We need the foot for a welded steel stand that carries a heavy measuring tool. A square tube leg, 152.4 mm outside with 6.35 mm walls, stands on its centre. Two 25 mm weld beads hold each face of the leg, centred 47 mm either side of that face's middle.

The floor has four M12 anchors on a 194 mm square about the same centre. The floor may be 20 mm out of level, and the fitter must be able to correct that from above with the stand in place. The worst load on one foot is 14 kN downwards.

The leg is closed at its top. After welding, the stand is stress relieved and powder coated, and the inside of the leg is then oiled from below. 160 a year.

The foot has to spread 14 kN, take the anchors and level the stand. I laser cut it from 12.7 mm S235, which welds to the leg without trouble.

It is 228.6 mm square. The corners hold 13.5 mm holes for the M12 anchors, with some play for holes drilled in concrete. Four M12 threads for jacking screws sit 97 mm from the centre, opposite the middle of each leg face. There they fall between the weld beads, which leaves room for a spanner on the lock nut. They are tapped after welding.

With 3.5 kN on each screw, 20.8 mm out from the leg, the plate sees 73 N·m at each leg face. Spread over some 54 mm of width, that is about 50 MPa. If the foot rocks on two opposite screws, it doubles, and is still less than half the yield strength. The plate gives each thread about one diameter of engagement.

A 25 mm hole in the centre vents the leg during heating and lets the oil in.

CAD program (FreeCAD, mm):

```python
"""Foot plate."""

import math

import FreeCAD as App
import Part
from FreeCAD import Vector

FOOT, FOOT_T, FOOT_R, FOOT_BOLT, ANCHOR_HOLE = 228.6, 12.7, 6, 97, 13.5
LEG_VENT = 25
CORNERS = [(-1, -1), (1, -1), (1, 1), (-1, 1)]


def grid(l, w):
    return [(sx * l / 2, sy * w / 2) for sx, sy in CORNERS]


def circle(d, count):
    angles = [2 * math.pi * k / count for k in range(count)]
    return [(d / 2 * math.cos(a), d / 2 * math.sin(a)) for a in angles]


def drill(shape, places, d):
    holes = [Part.makeCylinder(d / 2, FOOT_T + 2, Vector(x, y, -1)) for x, y in places]
    return shape.cut(holes)


foot = Part.makeBox(FOOT, FOOT, FOOT_T, Vector(-FOOT / 2, -FOOT / 2, 0))
upright = [e for e in foot.Edges if e.BoundBox.ZLength > FOOT_T / 2]
foot = foot.makeFillet(FOOT_R, upright)
foot = drill(foot, [(0, 0)], LEG_VENT)  # vents the leg
foot = drill(foot, grid(2 * FOOT_BOLT, 2 * FOOT_BOLT), ANCHOR_HOLE)  # M12 floor anchors
foot = drill(foot, circle(2 * FOOT_BOLT, 4), 12)

result = foot
Part.show(result)
```
